Each wheel of a rail cart runs between two bearing boxes, and this one carries 26 kN upward from its 90 × 160 × 40 mm spherical roller bearing into the frame, plus about 7 kN along the axle, in dust. From the axle's centre, the frame offers a flat seat 155 mm above and another 155 mm behind, each with a 5 mm shim pack, and slotted for M20: one in the top seat 148 mm ahead, and two in the back seat 95 mm above and 70 mm below. Measured outward from the box's wheel side, the top fixing lies at 55 mm, the back ones at 88 mm and the bearing from 40 to 80 mm; a 100 × 125 × 12 mm shaft seal goes in at the wheel side, a cap with a 160 mm spigot and four M10 bolts on a 184 mm circle closes the other, and 80 are needed a year.

Two seats at a right angle call for a corner shape: a round boss for the bearing, joined by one central web to a top foot and a back foot. I cast it in sand in ductile iron. Eighty a year repays a pattern, and a welded version would need many pieces and seams round a bearing bore.

The mould parts at mid-width, with 1.5 degrees of draft and 4 mm of stock on the machined faces, of which the draft leaves 2.6 mm at the edges of the top and back. A solid boss would leave about 12.5 kg of iron to bore out, so a stepped core forms the hole, 104 mm across through the lip and 138 mm across from 24 mm outward. That leaves 4 mm of stock in the lip's 112 mm bore and in the grease room, 11 mm in the bearing seat, and about 3 kg to bore out. The web is 26 mm thick and about 240 mm long above the boss, so 26 kN gives only 4 MPa. The 7 kN along the axle counts for more: it acts 125 mm below the top foot, and if this web took it alone, it would bend it with 7000 × 125 / (240 × 26² / 6) = 32 MPa. That is still little for ductile iron, which yields at 250 MPa or more. The feet are 25 mm, which gives the M20 threads their length. At 88 mm, the back bolts pass beside the web.

From the wheel side the bore steps from the seal's seat to a lip, a 146 mm grease room and the 160 mm bearing seat. The shoulder at 40 mm takes thrust one way and the cap the other. The boss leaves 23 mm round the bearing, enough for the cap's M10 threads.

The part in CadQuery (millimetres):

```python
"""Axle box. The axle's centre is x = y = 0, and the finished wheel side z = 0; +y is up, +x ahead, and +z outward from the wheel."""

import math
import cadquery as cq

PITCH = {5: 0.8, 6: 1, 8: 1.25, 10: 1.5, 12: 1.75, 16: 2, 20: 2.5}  # ISO 261, coarse
SEAT_Z = 355
SHIM_T = 5
HEEL_Z = 75
WHEEL_R = 200
AXLE_Z = WHEEL_R
BOX_TOP, BOX_BACK, BOX_DROP = SEAT_Z - SHIM_T - AXLE_Z, 150, AXLE_Z - HEEL_Z
BOX_W, BOX_R, BOX_TOE, BOX_FOOT_T, BOX_WEB_T, BOX_FILLET, BOX_DRAFT = 110, 103, 180, 25, 26, 6, 1.5
BOX_STOCK = 4  # on the casting's machined faces
BOX_FACE = 100  # the cap's seat, measured from the side toward the wheel
STUD_X, BACK_BOLT_Y, BACK_BOLT_Z = 148, (-70, 95), 88
CLAMP_HOLE = 7
BOX_CLAMPS = ((-98, 98), (-70, 104), (-104, -90), (-82, -98), (76, 104), (100, 104), (100, 80))
BEARING = (90, 160, 40)  # spherical roller bearing 22218
BEARING_Z, BOX_ROOM_D, BOX_LIP_D, BOX_LIP_Z = 40, 146, 112, 20
SEAL = (100, 125, 12)
CAP_PCD = 184
CAP_SCREWS = 4
CAP_THREAD_L = 18


def tap_drill(d):
    return round(d - PITCH[d], 1)


def drafted(inner, outer, low, high):
    """The section of a wall of the axle box, from inner to outer: it is thickest at the web, into which it is filleted, and thins toward low and high."""
    middle, lean, way = BOX_W / 2, math.tan(math.radians(BOX_DRAFT)), math.copysign(1, inner - outer)
    roots = [(inner, middle - BOX_WEB_T / 2), (inner, middle + BOX_WEB_T / 2)]
    toe = inner + way * (BOX_FILLET + 2)
    points = [(outer, low), (inner - way * lean * (roots[0][1] - low), low), roots[0], (toe, roots[0][1]), (toe + way * lean * BOX_WEB_T / 2, middle), (toe, roots[1][1]), roots[1],
              (inner - way * lean * (high - roots[1][1]), high), (outer, high)]
    corners = cq.selectors.NearestToPointSelector((*roots[0], 0)) + cq.selectors.NearestToPointSelector((*roots[1], 0))
    return cq.Sketch().polygon([*points, points[0]]).vertices(corners).fillet(BOX_FILLET).reset()


def both_ways(profile, height):
    """A profile at the parting plane, extruded to both sides with draft."""
    return profile.extrude(height, taper=BOX_DRAFT).mirror("XY", (0, 0, BOX_W / 2), union=True)


def box_casting():
    """The corner-type axle box as cast, parted at its middle: a boss, and a web to two feet. The toe points to +x, the wheel lies at -z."""
    top, back, low, high = BOX_TOP + BOX_STOCK, -BOX_BACK - BOX_STOCK, -BOX_STOCK, BOX_W + BOX_STOCK
    under, heel, rim = BOX_TOP - BOX_FOOT_T, BOX_FOOT_T - BOX_BACK, BOX_R + 2 * BOX_FILLET
    parting = (0, 0, BOX_W / 2)

    boss = cq.Workplane("XZ").placeSketch(drafted(BOX_R + 1, 0, low, BOX_FACE + BOX_STOCK)).revolve(360, (0, 0, 0), (0, 1, 0))
    top_foot = cq.Workplane("YZ", origin=(back, 0, 0)).placeSketch(drafted(under, top, low, high)).extrude(BOX_TOE - back)
    back_foot = cq.Workplane("XZ", origin=(0, -BOX_DROP, 0)).placeSketch(drafted(heel, back, low, high)).extrude(-(BOX_DROP + top))

    nooks, run, r = [(rim, under - BOX_FILLET - 1), (heel + BOX_FILLET + 1, -rim)], 2 * BOX_FILLET, BOX_FILLET + 2
    web = both_ways(
        cq.Workplane("XY", origin=parting)
        .moveTo(heel, under)
        .lineTo(heel, -rim - run)
        .lineTo(nooks[1][0], -rim - run)
        .lineTo(nooks[1][0], -rim - r)
        .tangentArcPoint((nooks[1][0] + r, -rim), relative=False)
        .lineTo(0, -rim)
        .tangentArcPoint((rim, 0), relative=False)
        .lineTo(rim, nooks[0][1] - r)
        .tangentArcPoint((rim + r, nooks[0][1]), relative=False)
        .lineTo(rim + run, nooks[0][1])
        .lineTo(rim + run, under)
        .close(),
        BOX_WEB_T / 2,
    )

    # the radius between the feet
    radius = (
        cq.Sketch()
        .push([(heel, under)])
        .rect(4 * BOX_FILLET, 4 * BOX_FILLET)
        .reset()
        .push([(heel + 2 * BOX_FILLET + 1, under - 2 * BOX_FILLET - 1)])
        .circle(2 * BOX_FILLET + 1.5, mode="s")
        .reset()
    )
    corner = both_ways(cq.Workplane("XY", origin=parting).placeSketch(radius), high - BOX_W / 2)

    # draft on the feet's outsides and ends
    ends = both_ways(
        cq.Workplane("XY", origin=parting)
        .polyline([(back, -BOX_DROP), (BOX_TOE, -BOX_DROP), (BOX_TOE, top), (back, top)])
        .close(),
        BOX_W,
    )

    # the stepped core: through the lip, then from the grease room outward
    lip = cq.Workplane("XY", origin=(0, 0, low)).circle(BOX_LIP_D / 2 - BOX_STOCK).extrude(high - low)
    room = cq.Workplane("XY", origin=(0, 0, BOX_LIP_Z + BOX_STOCK)).circle(BOX_ROOM_D / 2 - BOX_STOCK).extrude(high)

    return boss.union(top_foot).union(back_foot).union(web).union(corner).intersect(ends).cut(lip).cut(room)


def make_axle_box():
    bearing, seal = BEARING[1] / 2, SEAL[1] / 2

    # the machined top, back and sides
    machined = cq.Workplane("XY").box(4 * BOX_R, 4 * BOX_R, BOX_W, centered=False).translate((-BOX_BACK, BOX_TOP - 4 * BOX_R, 0))
    # the cap's seat
    seat = cq.Workplane("XY", origin=(0, 0, BOX_FACE)).circle(BOX_R + 5).extrude(BOX_W)
    bores = (
        cq.Workplane("XZ")
        .polyline([(0, 0), (seal + 1, 0), (seal, 1), (seal, SEAL[2]), (BOX_LIP_D / 2, SEAL[2]), (BOX_LIP_D / 2, BOX_LIP_Z), (BOX_ROOM_D / 2, BOX_LIP_Z),
                   (BOX_ROOM_D / 2, BEARING_Z), (bearing, BEARING_Z), (bearing, BOX_FACE - 1), (bearing + 1, BOX_FACE), (0, BOX_FACE)])
        .close()
        .revolve(360, (0, 0, 0), (0, 1, 0))
    )
    box = box_casting().intersect(machined).cut(seat).cut(bores)

    # blind threads for the cap, with the tap drill's holes beyond them
    for d, depth in ((10, CAP_THREAD_L), (tap_drill(10), CAP_THREAD_L + 3 * PITCH[10])):
        box = (
            box.copyWorkplane(cq.Workplane("XY", origin=(0, 0, BOX_FACE)))
            .polarArray(CAP_PCD / 2, 45, 360, CAP_SCREWS)
            .hole(d, depth)
        )

    back_bolts = (
        cq.Workplane("YZ", origin=(-BOX_BACK, 0, 0))
        .pushPoints([(y, BACK_BOLT_Z) for y in BACK_BOLT_Y])
        .circle(20 / 2)
        .extrude(BOX_FOOT_T)
    )
    stud = cq.Workplane("XZ", origin=(0, BOX_TOP, 0)).center(STUD_X, BOX_W / 2).circle(20 / 2).extrude(BOX_FOOT_T + 10)
    clamps = cq.Workplane("XY").pushPoints(BOX_CLAMPS).circle(CLAMP_HOLE / 2).extrude(BOX_W)
    return box.cut(back_bolts).cut(stud).cut(clamps)


result = make_axle_box()
```
